In a hand-held dispenser, a button's stem carries a pawl that pushes a toothed rack. This part joins pawl to stem and ends the stroke. Heights are from the stem's lower end with the button up; lengths are from its axis.

- Stem: 9.5 mm across. Socket 5.5 mm across and 6 mm deep, with flats 1.3 mm in front and 1.9 mm behind; two side windows 1.8 mm square, from +2.65 mm.
- Pawl: 4 mm wide, swinging on a 2 × 10 mm pin at −4.8 mm, 5.5 mm in front.
- Pawl spring: 2.5 mm across, at −9.4 mm, from 3.7 mm in front to 3.3 mm behind.
- Return spring: 6.8 mm outside, 5.5 mm inside, top at −12.3 mm.
- Guides: a bore narrowing to 17.6 mm across at the stroke's end; a 3 mm axle, top at −21.7 mm.
- Stroke: 8.5 mm, ending on a hub at −32.8 mm.
- Load: 30 N along the stem, 12.7 N sideways at the pin.
- Life: 330,000 strokes.
- Volume: 20,000 a year.

This part slides 330,000 times while the pawl loads it off-centre, so it is guided at two places, moulded in acetal and lightly greased. Wear is still to be tested.

Two cheeks of 8.65 mm radius run in the bore. The slit between them is 4.2 mm wide and holds the 4 mm pawl upright. The pin is pressed into 1.96 mm holes. Its bearing pressure is √(30² + 12.7²)/(2 × 1.8 × 2) = 4.5 MPa. A web between the cheeks has a 2.8 mm pocket for the pawl spring.

Below, a 12 mm spigot slides on the axle inside the return spring. It starts 8.5 mm above the hub, so its end sets the stroke. The landing ring has about 10 mm², so 30 N gives 3 MPa.

Above, a shoulder takes the push from the stem. The peg is 0.08 mm oversize, and two 0.15 mm barbs catch in the stem's windows. Its unequal flats allow only one position. The mould opens along the slit, with side cores for the spigot and pin holes.

CAD program (build123d, mm):

```python
"""Pawl sleeve. The front is -X; Z = 0 is the return spring's seat, 12.3 mm below the stem's lower end."""

from build123d import *

DRAFT = 0.5
PRESS, PIN_PRESS = 0.08, 0.04  # on the diameter; less on the pawl's pin, which the bore round it also keeps in
PIN_D = 2
AXLE_D = 3
STROKE = 8.5
STEM_D = 9.5
STEM_Z = 140.3
PEG_D = 5.5
PEG_FLATS = (-1.3, 1.9)
PEG_L = 6
PEG_BARB, PEG_BARB_W, PEG_BARB_Z = 0.15, 1.5, 2.8
SPINE_HALF = 2
PAWL_END = 114
PAWL_X = -5.5
PAWL_L = 13
PAWL_W = 2 * SPINE_HALF
PAWL_BACK = 1.8
PAWL_Z = PAWL_END + STROKE + PAWL_L
SLEEVE_Z, SPIGOT_L, HUB_R, CHEEK_HALF, POCKET_D, POCKET_Z = 128, 12, 2.6, 4, 2.8, 130.9
CAM_R = 10
CAM_WALL = 1
PAWL_SPRING = (0.25, 2.5, 10, 11.5, 7)
BASE = (Align.CENTER, Align.CENTER, Align.MIN)
HUNG = (Align.CENTER, Align.CENTER, Align.MAX)


def up(z):
    return Plane.XY.offset(z)


def rearward(x):
    return Plane.YZ.offset(x)


def forward(x):
    return Plane((x, 0, 0), x_dir=(0, -1, 0), z_dir=(-1, 0, 0))


def span(x0, x1, y0, y1, mode=Mode.ADD):
    """A rectangle by its limits."""
    return Polygon((x0, y0), (x1, y0), (x1, y1), (x0, y1), align=None, mode=mode)


def peg_section(press=0):
    with BuildSketch() as section:
        Circle((PEG_D + press) / 2)
        span(PEG_FLATS[0] - press / 2, PEG_FLATS[1] + press / 2, -PEG_D, PEG_D, Mode.INTERSECT)
    return section.sketch


top, slit, face = STEM_Z - SLEEVE_Z, PAWL_W / 2 + 0.1, PAWL_X + PAWL_BACK
with BuildPart() as sleeve:
    # Two cheeks, which run in the bore
    with BuildSketch(Plane.YZ):
        span(slit, CHEEK_HALF, 0.2, top - 1.5)
        mirror(about=Plane.YZ)
    extrude(amount=CAM_R, both=True, taper=DRAFT)
    with BuildSketch(Plane.XZ):
        r = CAM_R - CAM_WALL - 0.35
        Polygon((0, 0), (r - 3.5, 0), (r, 4), (r, top), (0, top), align=None)
    revolve(axis=Axis.Z, mode=Mode.INTERSECT)
    # Seat of the return spring, and the web with the pawl spring's pocket
    with BuildSketch():
        Circle(STEM_D / 2)
        span(-STEM_D, face + 0.3, -slit - 0.5, slit + 0.5, Mode.SUBTRACT)
    extrude(amount=1.4)
    for plane, reach in ((forward(0), -face - 0.4), (rearward(0), face + PAWL_SPRING[-1] + 1.2)):
        with BuildSketch(plane):
            span(-slit - 1, slit + 1, 1, 5.4)
        extrude(amount=reach, taper=DRAFT)
    with Locations(rearward(face) * Pos(0, POCKET_Z - SLEEVE_Z)):
        Cylinder(POCKET_D / 2, PAWL_SPRING[-1], align=BASE, mode=Mode.SUBTRACT)
    with Locations(Plane.XZ * Pos(PAWL_X, PAWL_Z - SLEEVE_Z)):
        Hole((PIN_D - PIN_PRESS) / 2)
    # Shoulder and barbed peg for the stem
    with Locations((0, 0, top)):
        Cylinder(STEM_D / 2, 2, align=HUNG)
    with BuildSketch(up(top)):
        add(peg_section(PRESS))
    extrude(amount=PEG_L)
    chamfer(sleeve.edges().group_by(Axis.Z)[-1], 0.4)
    with BuildSketch(Plane.YZ):
        with Locations((PEG_D / 2, top + PEG_BARB_Z)):
            Polygon((-0.3, 0), (PEG_BARB, 0), (PEG_BARB, 0.5), (-0.3, PEG_BARB_W), align=None)
        mirror(about=Plane.YZ)
    extrude(amount=PEG_BARB_W / 2, both=True)
    # The spigot slides on the axle and lands on the hub
    Cone(HUB_R - 0.15, HUB_R, SPIGOT_L, align=HUNG)
    with Locations((0, 0, -SPIGOT_L)):
        Cone(AXLE_D / 2 + 0.17, AXLE_D / 2 + 0.06, SPIGOT_L - 0.2, align=BASE, mode=Mode.SUBTRACT)

result = sleeve.part
```
